- A signal box turns by hand on a motor's housing. This part is its pivot, pulls the box down and stops it at both ends of 256°.
- Datum: swivel axis; housing's top face z = 0, upward positive.
- A fixed foot round it has a bore of Ø15.4 from z = 3.45 to 5.35, and below that a counterbore of Ø19.1.
- Three nested wave washers, 15.6 x 18.8 x 0.6, push up on the foot at z = 3.45. They need 1.95 of height and give 390 N.
- The box's floor lies on z = 6.5. Two M2.5 screws come down through it at y = ±5.3 and reach z = 2.5.
- A cable and its sleeving pass through the middle; the floor's slot narrows to 12.1 x 5.3 at z = 6.5, long in x.
- The housing has a track, radius 9.2 and 2.7 deep. Its end faces suit a stop 4 wide, on the −x side.
- 30,000 a year.

The pivot slides in the foot and carries two small threads, so it is turned from free-cutting brass.

The journal is Ø15.3, with 0.1 of play in the foot. Below it a flange of Ø18.8 bears the washers. Its top lies at z = 1.5, which leaves exactly their 1.95. Its underside stays 0.3 above the housing, so it never rubs there.

The stop lug is part of the same piece: 4 wide, from radius 6.6 to 8.8, and reaching 2.2 into the 2.7 deep track.

A slot of 12 x 5.2 is milled through for the cable. The M2.5 threads lie beside its long sides, with 1.45 of brass toward the slot and 1.1 outside. Each screw engages over 4 mm and carries half of the 390 N.

CAD program (build123d, mm):

```python
"""Swivel bush. Screwed under the box's floor, it turns in the foot; its flange bears the wave washers, and its lug runs in the housing's track."""

from build123d import *

LEAD = 0.4
BOX_FOOT_H = 6.5
BUSH_D, BUSH_FLANGE_D, BUSH_FROM, BUSH_FLANGE_TO, BUSH_PLAY = 15.4, 18.8, 0.3, 1.5, 0.1  # the box's swivel
BUSH_LUG_FROM = 6.6
BUSH_LUG_R = 8.8
BUSH_LUG_W = 4
BUSH_LUG_H = 2.2
WAY_L = 12.6
WAY_W = 5.8
BUSH_WAY_LESS = 0.3
TRAY_SCREW_Y = 5.3


def pinwheel(x, y):
    return [(x, y), (-y, x), (-x, -y), (y, -x)]


TRAY_SCREWS = pinwheel(0, TRAY_SCREW_Y)[::2]


def half_section(points):
    """A closed outline of (radius, z), to be revolved about Z."""
    with BuildSketch(Plane.XZ) as section:
        with BuildLine():
            Polyline(points, close=True)
        make_face()
    return section.sketch


def inside(contour):
    """All that lies between the axis and a contour of (radius, z)."""
    return half_section([(0, contour[0][1]), *contour, (0, contour[-1][1])])


def signal_way(z, less=0):
    with BuildSketch(Plane.XY.offset(z)) as way:
        SlotOverall(WAY_L - 2 * less, WAY_W - 2 * less)
    return way.sketch


def seat(d, start, end, lead=LEAD):
    """One diameter of the bush, with a lead-in at its start."""
    return [(d / 2 - lead, start), (d / 2, start + (lead if end > start else -lead)), (d / 2, end)]


BUSH_CONTOUR = [*seat(BUSH_D - BUSH_PLAY, BOX_FOOT_H, BUSH_FLANGE_TO, 0.3), (BUSH_FLANGE_D / 2, BUSH_FLANGE_TO), (BUSH_FLANGE_D / 2, BUSH_FROM)]

with BuildPart() as bush:
    revolve(inside(BUSH_CONTOUR), Axis.Z)
    with BuildSketch(Plane.XY.offset(BUSH_FROM)):
        Circle(BUSH_LUG_R)
        with Locations((-BUSH_LUG_FROM, 0)):
            Rectangle(BUSH_LUG_R, BUSH_LUG_W, align=(Align.MAX, Align.CENTER), mode=Mode.INTERSECT)
    extrude(amount=-BUSH_FROM - BUSH_LUG_H)
    extrude(signal_way(0, BUSH_WAY_LESS), BOX_FOOT_H, mode=Mode.SUBTRACT)
    with Locations(TRAY_SCREWS):
        Hole(2.5 / 2)

result = bush.part
```
